- The right side of a pull-out frame. It carries half of a 181 N case and joins the frame to a ball slide.
- Datums: back face and lower edge of the frame's front plate, and the centre plane.
- Case: 340 × 230 × 50 mm, underside 7.5 mm up.
- Slide: 30 mm high, centred 24 mm up; its mounting face is 174 mm from centre. It has a 4.1 mm fixing hole 117.3 mm back, and two hooked tabs, 8 mm high, about 53 and 181 mm back. They enter from outside and lock when the slide is shifted 3 mm to the rear.
- Cross members at front and back: ledges with their tops 6 mm up; the frame is 236 mm deep.
- The blank must also serve the opposite hand, where a catch fills the first 3 mm behind the front plate, from 30 mm up.
- Surroundings: damp, dusty vans.
- Yearly need: 10,000.

The rail must be a shelf for the case and a flat mounting face for the slide, so I make it an angle of 1.5 mm S355. The blank comes from a die that serves both hands, and it is then press-braked.

The ledge is 16 mm wide with its upper face 7.5 mm up. Its underside lies on the cross members' ledges, which gives a lap to weld. It stops 4.75 mm short of each end, clear of the corner bends.

The web reaches 46 mm up over the rear part and is lower in front, where a 7 mm lip is turned out over the slide. In the first 10 mm it drops to 27 mm, so the opposite hand clears the catch.

Two windows, 6 × 8.4 mm, take the slide's tabs and leave length for the 3 mm shift. A 4.3 mm hole takes the 4 mm rivet that locks them, with room for powder.

The part in CadQuery (millimetres):

```python
"""Right rail. Its front end lies on y = 0, and the web is cut back there to clear the catch."""

import cadquery as cq

WIDTH = 416
SIDE = WIDTH / 2
STILE = 33
WAIST_H = 27
FRONT_GAP = 4  # from the front plate's back to the housing's front, when shut
FRAME_T = 1.5
FRAME_BEND = 1.5 * FRAME_T
FRAME_X = SIDE - STILE - 1
CASE_DEPTH, CASE_PLAY = 230, 3  # it takes a case of 340 x 230 x 50
FRAME_DEPTH = CASE_DEPTH + CASE_PLAY + 2 * FRAME_T
LEDGE_Z = 6
LEDGE_W = 16
WEB_H = 46
BEND_CLEAR = FRAME_T + FRAME_BEND + 1  # an edge beside a bend stands back so far from the outer face
LIP_W, LIP_Z, LIP_FROM, LIP_TO = 7, 41.5, 10, 49  # over the slide; behind it the web steps up
LIP_RELIEF = 2 * FRAME_T  # slit between lip and step
FRAME_R, PUNCH_R = 2, 0.75  # the web's rear top corner, and the other rounded corners of blank and windows
SLIDE_T = 1
SLIDE_Y, SLIDE_Z = 6.3, 24  # slide's front end behind the housing's front, and its centre above the front plate's lower edge
FRAME_RIVET = 107  # behind the slide's front end
BAYONET_PITCH, BAYONET_H, BAYONET_HOOK, BAYONET_PLAY = 128, 8, 3, 0.4
BAYONETS = [FRAME_RIVET + s * BAYONET_PITCH / 2 for s in (-1, 1)]
RIVET_HOLE = 4.1
COATED_HOLE = RIVET_HOLE + 0.2  # with room for the powder


def fillet_at(body, points, radius):
    """Fillet the edges whose midpoints are given."""
    edges = [body.edges(cq.selectors.NearestToPointSelector(p)).val() for p in points]
    return body.newObject(edges).fillet(radius)


inner, step = FRAME_X - FRAME_T, LIP_TO + LIP_RELIEF
low, shelf = LEDGE_Z + BEND_CLEAR, LIP_Z - BEND_CLEAR
slide_front = FRONT_GAP + SLIDE_Y
mid_web, mid_lip = inner + FRAME_T / 2, LIP_Z - FRAME_T / 2
tight_corners = [(mid_web, BEND_CLEAR, low), (mid_web, FRAME_DEPTH - BEND_CLEAR, low), (mid_web, LIP_FROM, WAIST_H), (mid_web, LIP_TO, shelf),
                 (mid_web, step, shelf), (mid_web, step, WEB_H), (inner + LIP_W, LIP_FROM, mid_lip), (inner + LIP_W, LIP_TO, mid_lip)]

ledge = (
    cq.Workplane("XZ", origin=(0, BEND_CLEAR, 0))
    .polyline([(FRAME_X - LEDGE_W, LEDGE_Z), (FRAME_X, LEDGE_Z), (FRAME_X, low), (inner, low),
               (inner, LEDGE_Z + FRAME_T), (FRAME_X - LEDGE_W, LEDGE_Z + FRAME_T)])
    .close()
    .extrude(2 * BEND_CLEAR - FRAME_DEPTH)
)
ledge = fillet_at(ledge, [(FRAME_X, FRAME_DEPTH / 2, LEDGE_Z)], FRAME_BEND + FRAME_T)
ledge = fillet_at(ledge, [(inner, FRAME_DEPTH / 2, LEDGE_Z + FRAME_T)], FRAME_BEND)

web = (
    cq.Workplane("YZ", origin=(inner, 0, 0))
    .polyline([(0, low), (FRAME_DEPTH, low), (FRAME_DEPTH, WEB_H), (step, WEB_H), (step, shelf), (LIP_FROM, shelf),
               (LIP_FROM, WAIST_H), (0, WAIST_H)])
    .close()
    .extrude(FRAME_T)
)

lip = (
    cq.Workplane("XZ", origin=(0, LIP_FROM, 0))
    .polyline([(inner + LIP_W, LIP_Z), (inner, LIP_Z), (inner, shelf), (FRAME_X, shelf),
               (FRAME_X, LIP_Z - FRAME_T), (inner + LIP_W, LIP_Z - FRAME_T)])
    .close()
    .extrude(LIP_FROM - LIP_TO)
)
lip_mid = (LIP_FROM + LIP_TO) / 2
lip = fillet_at(lip, [(inner, lip_mid, LIP_Z)], FRAME_BEND + FRAME_T)
lip = fillet_at(lip, [(FRAME_X, lip_mid, LIP_Z - FRAME_T)], FRAME_BEND)

rail = web.union(ledge).union(lip)
rail = fillet_at(rail, [(mid_web, FRAME_DEPTH, WEB_H)], FRAME_R)
rail = fillet_at(rail, tight_corners, PUNCH_R)

rivet_hole = (
    cq.Workplane("YZ", origin=(inner, 0, 0))
    .center(slide_front + FRAME_RIVET, SLIDE_Z)
    .circle(COATED_HOLE / 2)
    .extrude(FRAME_T)
)
bayonet_holes = (
    cq.Workplane("YZ", origin=(inner, 0, 0))
    .pushPoints([(slide_front + y - BAYONET_HOOK / 2, SLIDE_Z) for y in BAYONETS])
    .rect(BAYONET_HOOK + 3 * SLIDE_T, BAYONET_H + BAYONET_PLAY)
    .extrude(FRAME_T)
    .edges("|X")
    .fillet(PUNCH_R)
)

result = rail.cut(rivet_hole).cut(bayonet_holes)
```
